One of the two pivots of a tilting camera head, and the only way in for the head's cable.

Measure from the outer face of the fork's cheek, inward along the tilt axis.

- Cheek: a slot 20.3 mm wide, open at the top. The head drops into it with this pivot already fitted. Around it are three holes for 2.2 mm tapping screws, 14.5 mm from the axis: one on each side and one below.
- Seal: 20 mm inside diameter, from 5.4 to 9.4 mm. Its lip rubs at about 6.8 mm.
- Ball bearing: bore 17 mm, from 9.7 to 14.7 mm.
- Cable: 2.6 mm, in a rubber plug made for a 14 mm bore.

The head turns 180 degrees about the pivot, which stands still. If the robot rolls over, up to 75 N may rest on it. Rain and dust outside. 100 a year.

Seal track and bearing journal must share one axis, so this is a turned piece with stepped diameters. The order of assembly fixes its form. It slides down the open slot with the head, so a flange of 35 mm stays outside and closes on the cheek's face. The flange has three screw holes and none at the top, where the slot is open.

The next step is 20 mm across. It fits the slot with 0.3 mm of play, and the seal runs on it. A chamfer at its inner end leads the lip on. Then follows a 16.98 mm journal, 4.8 mm long, for the bearing.

The plug asks for a 14 mm bore, which leaves 1.5 mm of wall at the journal. With 75 N at the bearing's middle the bending stress is below 2 MPa, so the bore does no harm. Aluminium 6061 is enough for that load, and its wear under the seal is to be tested.

The part in FreeCAD (millimetres):

```python
"""Cable trunnion."""

import math
import FreeCAD as App
import Part
from FreeCAD import Vector

HEAD_Y = 27.5
SLOT_Y = 28.2
DOME_BEARING = (17, 26, 5)
YOKE_BOSS = 9
TILT_SEAL = (20, 26, 4)
TRUNNION_FLANGE, TRUNNION_PILOT, TRUNNION_SCREW_R, TRUNNION_BORE = (35, 2), TILT_SEAL[0], 14.5, 14
CLEARANCE = {2.2: 2.5, 2.5: 2.9, 2.9: 3.3, 3: 3.4, 4: 4.5}


def polar(r, degrees):
    return r * math.cos(math.radians(degrees)), r * math.sin(math.radians(degrees))


def section(points):
    """The half section (radius, z) of a round piece."""
    corners = [Vector(r, 0, z) for r, z in points]
    return Part.Face(Part.makePolygon(corners + corners[:1]))


TRUNNION_SCREWS = [polar(TRUNNION_SCREW_R, turn) for turn in (0, 180, 270)]
TRUNNION_SEAT = SLOT_Y + YOKE_BOSS


def trunnion_section(end, hole):
    """From the face of its flange toward the head; the tilt seal runs on the pilot."""
    (flange, t), pilot, r, step = TRUNNION_FLANGE, TRUNNION_PILOT / 2, DOME_BEARING[0] / 2 - 0.01, TRUNNION_SEAT - HEAD_Y
    top = step + DOME_BEARING[2] - 0.2
    return [(hole / 2, -t), (flange / 2, -t), (flange / 2, 0), (pilot, 0), (pilot, step - 0.8), (pilot - 0.4, step), (r, step), (r, top - 0.5), (r - 0.5, top), *[(x, top + z) for x, z in end]]


CABLE_END = [(TRUNNION_BORE / 2, 0)]

trunnion = section(trunnion_section(CABLE_END, TRUNNION_BORE)).revolve(Vector(0, 0, 0), Vector(0, 0, 1), 360)
for x, y in TRUNNION_SCREWS:
    trunnion = trunnion.cut(Part.makeCylinder(CLEARANCE[2.2] / 2, TRUNNION_FLANGE[1], Vector(x, y, -TRUNNION_FLANGE[1])))

result = trunnion
Part.show(result)
```
